This plate closes the underside of a pool-floor robot and carries its two height-adjustable suction intakes. Origin in the robot's middle at the level of the tracks' tread, X forward, Z up, mm.
- Chassis skirt: opening 178.6 x 290.6, R8.3, lower edge at z = 10; a bay at each side, |x| ≤ 29.3, is open outward under a roof at z = 16, with a moving track from |y| = 165. The chassis floor is at z = 34; it has an inlet over each intake's tube and, over each intake's screw, a blind cap 9.4 mm wide inside that reaches up to z = 49.5.
- Three screw bosses for 3.5 mm screws end at z = 16, at (82, 10), (-82, -10) and (0, 149).
- Intakes at (69, -63) and (-69, 63): tube 28 x 117, 23 high; flange 34 x 123 x 3; a lug 6 high, R9, toward the middle. Each slides from flush to 10 mm down.
- Their M4 screws stand at (40, -63) and (-40, 63), each with a 7.6 mm spring (4 to 12 N, 10 mm long when the intake is up) and an M4 x 6 insert.
- Two foam floats, 68 x 132 x 21, lie at (39, 72) and (-39, -72).
- Nothing may hang below z = 10 with the intakes up. Chlorinated water. 20,000 a year.

So many recesses, ducts and bosses in one piece call for injection moulding. In ABS, a 3 mm plate of 178 x 290 mm leaves 0.3 mm to the skirt all round.

Each intake gets a recess that takes its flange and lug flush, and a duct that rises to the chassis floor. The recess is 6 mm deep and the duct ends 24 mm up, so with the intake fully down 7 mm of its tube is still guided, with about 0.4 mm of play on each side. Beside it a well takes the spring, and a boss above holds the insert, which is melted in.

Low ribs frame the two floats, which the chassis floor shuts in, and one rib runs down the middle. A tab with a turned-up end fills each bay in the skirt.

The three screw seats are sunk 3 mm, so that the 2.9 mm heads do not catch on the floor. The seat on the tab is oblong.

The model, in build123d:

```python
"""Bottom plate."""

import math
from functools import cache
from build123d import *

WALL = 3
GAP = 0.3
DRAFT = 0.75
CLEAR = {2.9: 3.2, 3.5: 3.9, 4.2: 4.6}
PLATE_Z, FLOOR_Z = 10, 34
PLATE_X, PLATE_Y, PLATE_R = 89, 145, 8
TAB_X, TAB_SEAM_Y, TAB_Y = 29, 153.5, 162
PLATE_SCREWS, PLATE_SEAT_Z = [(82, 10), (-82, -10), (0, 149)], 13
SLOT_AT, SLOT = (69, -63), (24, 113)
INTAKE_WALL = 2
INTAKE_FLANGE = 5
LUG_X = 40
LUG_R = 9
LUG_HIGH = 6
SPRING_SEAT_Z = 26
INSERT_Z = 32.5
FLOAT_AT, FLOAT = (39, 72), (68, 132, FLOOR_Z - PLATE_Z - WALL)
Z = Vector(0, 0, 1)


def pin(at, way, d, length, draft=0):
    """A round boss or hole from a point; with draft it narrows along its way."""
    plane = Plane(at, z_dir=way)
    if not draft:
        return Solid.make_cylinder(d / 2, length, plane)
    return Solid.make_cone(d / 2, d / 2 - length * math.tan(math.radians(draft)), length, plane)


def pad(at, size, r, z0, z1, spread=0):
    """A block with round corners and the given size at z0; each side moves out by spread for each mm toward z1."""
    wires = []
    for z, more in ((z0, 0), (z1, spread * abs(z1 - z0))):
        wire = Wire.make_rect(size[0] + 2 * more, size[1] + 2 * more, Plane((*at, z)))
        wires.append(wire.fillet_2d(r + more, wire.vertices()) if r else wire)
    return Solid.make_loft(wires, True) if spread else Solid.extrude(Face(wires[0]), Z * (z1 - z0))


def pairs(points):
    """Points of the front half and their like in the rear half, turned about Z."""
    return [(s * x, s * y) for x, y in points for s in (1, -1)]


def intake_outline(out=0):
    """The flange of the front intake with its triangular lug, about the middle of its slot."""
    with BuildSketch() as s:
        RectangleRounded(SLOT[0] + 2 * (INTAKE_FLANGE + out), SLOT[1] + 2 * (INTAKE_FLANGE + out), 7 + out)
        add(lug_outline(out))
    return s.sketch


def lug_outline(out=0):
    x, root, r = LUG_X - SLOT_AT[0], -SLOT[0] / 2 - 1, LUG_R + out
    slant = math.radians(45)
    tangent = (x - r * math.sin(slant), r * math.cos(slant))
    foot = (root, tangent[1] + (root - tangent[0]) * math.tan(slant))
    with BuildSketch() as s:
        with BuildLine():
            ThreePointArc(tangent, (x - r, 0), (tangent[0], -tangent[1]))
            Polyline(tangent, foot, (foot[0], -foot[1]), (tangent[0], -tangent[1]))
        make_face()
    return s.sketch


def intake_places():
    return [Pos(s * SLOT_AT[0], s * SLOT_AT[1], PLATE_Z) * Rot(0, 0, 90 - 90 * s) for s in (1, -1)]


@cache
def make_bottom_plate():
    top, roof = PLATE_Z + WALL, PLATE_Z + LUG_HIGH
    with BuildPart() as p:
        add(pad((0, 0), (2 * PLATE_X, 2 * PLATE_Y), PLATE_R, PLATE_Z, top))
        # Tabs, each with a groove and a turned-up end
        with BuildSketch(Plane.YZ) as tab:
            with Locations((0, PLATE_Z)):
                Rectangle(2 * TAB_Y, WALL + 2.7, align=(Align.CENTER, Align.MIN))
            fillet(tab.vertices().group_by(Axis.Y)[0], 4)
            with Locations((0, top)):
                Rectangle(2 * (TAB_Y - WALL), 5, align=(Align.CENTER, Align.MIN), mode=Mode.SUBTRACT)
            with Locations((TAB_SEAM_Y + 1.5, PLATE_Z), (-TAB_SEAM_Y, PLATE_Z)):
                Rectangle(1.2, 1.4, mode=Mode.SUBTRACT)
        extrude(amount=TAB_X, both=True)
        # Ribs stiffen it and shut the floats in
        add(pad((0, 0), (1.6, 2 * PLATE_Y - 12), 0, top - 1, top + 7, -0.01))
        for at in pairs([FLOAT_AT]):
            add(pad(at, (FLOAT[0] + 4, FLOAT[1] + 4), 2, top - 1, top + 7, -0.01) - pad(at, (FLOAT[0] + 0.6, FLOAT[1] + 0.6), 0.3, top - 1, top + 7, 0.01))
        # Recess, duct, spring well and insert boss for each intake
        for place in intake_places():
            screw = Vector(LUG_X - SLOT_AT[0], 0, 0)
            sleeve = (SLOT[0] + 2 * (INTAKE_WALL + GAP), SLOT[1] + 2 * (INTAKE_WALL + GAP))
            hump = extrude(intake_outline(GAP + 2), LUG_HIGH + 2, dir=Z, taper=0.6, mode=Mode.PRIVATE)
            recess = extrude(intake_outline(GAP + 0.1), LUG_HIGH, dir=Z, taper=0.6, mode=Mode.PRIVATE)
            add([place * hump, place * pad((0, 0), (sleeve[0] + 4.6, sleeve[1] + 4.6), 5.6, 1, FLOOR_Z - PLATE_Z, -0.01),
                 place * pin(screw + Z, Z, 13, SPRING_SEAT_Z - PLATE_Z + 1, DRAFT),
                 place * pin(screw + Z, Z, 10, INSERT_Z - PLATE_Z - 1, DRAFT)])
            add([place * recess, place * pad((0, 0), sleeve, 3.3, 0, FLOOR_Z, -0.01), place * pin(screw, Z, 8.7, SPRING_SEAT_Z - PLATE_Z, DRAFT),
                 place * pin(screw, Z, 5, FLOOR_Z)], mode=Mode.SUBTRACT)
        # Sunk seats for its three screws; the one on the tab is oblong
        for at in PLATE_SCREWS:
            if at[0]:
                outer, well = pin((*at, PLATE_Z), Z, 13.4, PLATE_SEAT_Z + WALL - PLATE_Z, 1), pin((*at, PLATE_Z), Z, 10, PLATE_SEAT_Z - PLATE_Z, 5)
            else:
                outer, well = pad(at, (17, 12), 2, PLATE_Z, PLATE_SEAT_Z + WALL), pad(at, (13, 8.4), 1, PLATE_Z, PLATE_SEAT_Z, -0.03)
            add(outer)
            add([well, pin((*at, PLATE_Z), Z, CLEAR[3.5], 8)], mode=Mode.SUBTRACT)
    return p.part


result = make_bottom_plate()
```
